We need the chamber over a floor robot's brush roller. Measure x from the robot's middle, y from the roller's axis toward the tail, z from the floor; the axis is at z 20.

The roller is 41 mm across its pile and 162 long, and turns at 1,300 rpm with up to 12 N of drag. Hubs 19.8 mm across carry its ends and pass through the chamber's ends; one of them goes in from below with the roller. The chassis floor, top at z 12.5, has a 168 × 43 opening; its screw bosses end at z 20, at (±82, ±28.5). A pull-off guard hooks over edges at y ±25.5, z 22.5, near x ±69.

Dirt leaves upward into a bin, underside z 50.5, through a hole 64 wide from y 1 to 17, with 3 mm foam between. A motor's underside is at z 43.75 from x 50 to 88. Dirt from the roller's ends must get there too. Make 200,000 a year.

Air and dirt have to be led from a long roller to a short hole. In front and over the top the chamber follows the roller at R 21.5, which leaves 1 mm round the pile. The rear upper quarter is drawn out square instead, with a 3 mm corner. That open corner is a channel along which dirt from the ends travels to the middle.

Walls are 2 mm, so the roof's outside lies at z 43.5, 0.25 mm under the motor. The throat rises only between the bin and the chamber and ends at z 48.4. The 3 mm foam is squeezed there to 2.1 mm, on a land 3.2 mm wide.

A flange 2.5 mm thick sits on the bosses at z 20. Its long edges at y ±25.5 are also what the guard hooks over. The end walls have notches 20.1 mm wide, open at the bottom, so the roller swings in and out.

The loads are small and the shape is complex, so it is moulded in ABS.

The model, in FreeCAD:

```python
"""Roller housing. The square corner behind the roller is the channel that leads dirt from its ends to the throat. Here y counts from the robot's middle, so the roller's axis lies at y -20."""

import math
import FreeCAD as App
import Part
from FreeCAD import Vector

DRAFT = 0.7
WALL, FLOOR = 2.0, 2.5
CLEAR = 3.3
COVE = 1.0
BELLY = 10
BELLY_TOP = BELLY + FLOOR
ROLLER_Y = -20
ROLLER_R = 20
CHAMBER_R = 21.5
CHAMBER_HALF = 84
HOUSING_SCREWS = [(s * x, y) for s in (1, -1) for x, y in ((82, -48.5), (82, 8.5))]
LEDGE = 25.5
CAP_D = 19.8
THROAT = (-32, 32, -19, -3)
BIN_STEP = 50.5


def sin(a): return math.sin(math.radians(a))


def cos(a): return math.cos(math.radians(a))


def tan(a): return math.tan(math.radians(a))


def polar(r, a, at=(0, 0)): return at[0] + r * cos(a), at[1] + r * sin(a)


def grown(box, by): return box[0] - by, box[1] + by, box[2] - by, box[3] + by


def outline(x0, x1, y0, y1, z, r=0.0):
    """A rectangular wire at height z, with corners of radius r."""
    if not r:
        return Part.makePolygon([Vector(x0, y0, z), Vector(x1, y0, z), Vector(x1, y1, z), Vector(x0, y1, z), Vector(x0, y0, z)])
    centres = [(-90, (x1 - r, y0 + r)), (0, (x1 - r, y1 - r)), (90, (x0 + r, y1 - r)), (180, (x0 + r, y0 + r))]
    arcs = [[Vector(*polar(r, a + turn, at), z) for turn in (0, 45, 90)] for a, at in centres]
    edges = []
    for arc, following in zip(arcs, arcs[1:] + arcs[:1]):
        edges += [Part.Arc(*arc).toShape(), Part.LineSegment(arc[2], following[0]).toShape()]
    return Part.Wire(edges)


def pad(x0, x1, y0, y1, z0, z1, r=0.0, draft=DRAFT):
    """A block, true to size at z0, that reaches to z1; it narrows on the way, or widens with a negative draft."""
    by = -abs(z1 - z0) * tan(draft)
    near = outline(x0, x1, y0, y1, z0, r)
    far = outline(*grown((x0, x1, y0, y1), by), z1, r + by if r else 0)
    return Part.makeLoft([near, far], True, True)


def block(x0, x1, y0, y1, z0, z1, r=0.0):
    return Part.Face(outline(x0, x1, y0, y1, z0, r)).extrude(Vector(0, 0, z1 - z0))


def rod(x, y, d, z0, z1):
    return Part.makeCylinder(d / 2, z1 - z0, Vector(x, y, z0))


def arch(half, z0, x0, x1, lean, corner=None):
    """A round-topped shape about the roller's axis, along x; its legs lean in toward z0, or out if lean is negative. With a corner radius, its rear quarter is drawn out square."""
    foot, top = half - (ROLLER_R - z0) * tan(lean), ROLLER_R + half
    rear, front = Vector(x0, ROLLER_Y + half, ROLLER_R), Vector(x0, ROLLER_Y - half, ROLLER_R)
    crown = Vector(x0, ROLLER_Y, top)
    edges = Part.makePolygon([front, Vector(x0, ROLLER_Y - foot, z0), Vector(x0, ROLLER_Y + foot, z0), rear]).Edges
    if corner:
        centre = (rear.y - corner - half * tan(DRAFT), top - corner)
        turn = [Vector(x0, *polar(corner, a, centre)) for a in (0, 45, 90)]
        shoulder = Vector(x0, *polar(half, 135, (ROLLER_Y, ROLLER_R)))
        edges += [
            Part.LineSegment(rear, turn[0]).toShape(),
            Part.Arc(*turn).toShape(),
            Part.LineSegment(turn[2], crown).toShape(),
            Part.Arc(crown, shoulder, front).toShape(),
        ]
    else:
        edges.append(Part.Arc(rear, crown, front).toShape())
    return Part.Face(Part.Wire(edges)).extrude(Vector(x1 - x0, 0, 0))


def housing_notch():
    return arch(CAP_D / 2 + 0.15, BELLY, -90, 90, -DRAFT)


top = BIN_STEP - 2.1
chamber = arch(CHAMBER_R, BELLY, -90, 90, -DRAFT, 3).common(pad(-CHAMBER_HALF, CHAMBER_HALF, -60, 20, BELLY, 50)).Solids[0]
chamber = chamber.makeFillet(COVE, [e for e in chamber.Edges if abs(e.CenterOfMass.x) > CHAMBER_HALF - 2 and e.CenterOfMass.z > BELLY + 1])

ends = pad(-CHAMBER_HALF - WALL, CHAMBER_HALF + WALL, -60, 20, ROLLER_R, 50).fuse(pad(-CHAMBER_HALF - WALL, CHAMBER_HALF + WALL, -60, 20, ROLLER_R, BELLY_TOP))
housing = arch(CHAMBER_R + WALL, BELLY_TOP, -90, 90, DRAFT, 3 + WALL).common(ends)
housing = housing.multiFuse([
    pad(*grown(THROAT, 3.2), top, 26, 5, -DRAFT),
    block(-CHAMBER_HALF, CHAMBER_HALF, ROLLER_Y - LEDGE, ROLLER_Y + LEDGE, ROLLER_R, ROLLER_R + FLOOR),
    *(block(x - 3.6, x + 3.6, min(y - 3.6, ROLLER_Y), max(y + 3.6, ROLLER_Y), ROLLER_R, ROLLER_R + FLOOR, 3.5) for x, y in HOUSING_SCREWS),
]).removeSplitter()
for tool in (chamber, housing_notch(), pad(*THROAT, top, 22, 2, -DRAFT)):
    housing = housing.cut(tool)
for x, y in HOUSING_SCREWS:
    housing = housing.cut(rod(x, y, CLEAR, 15, 25))

result = housing.removeSplitter()
Part.show(result)
```
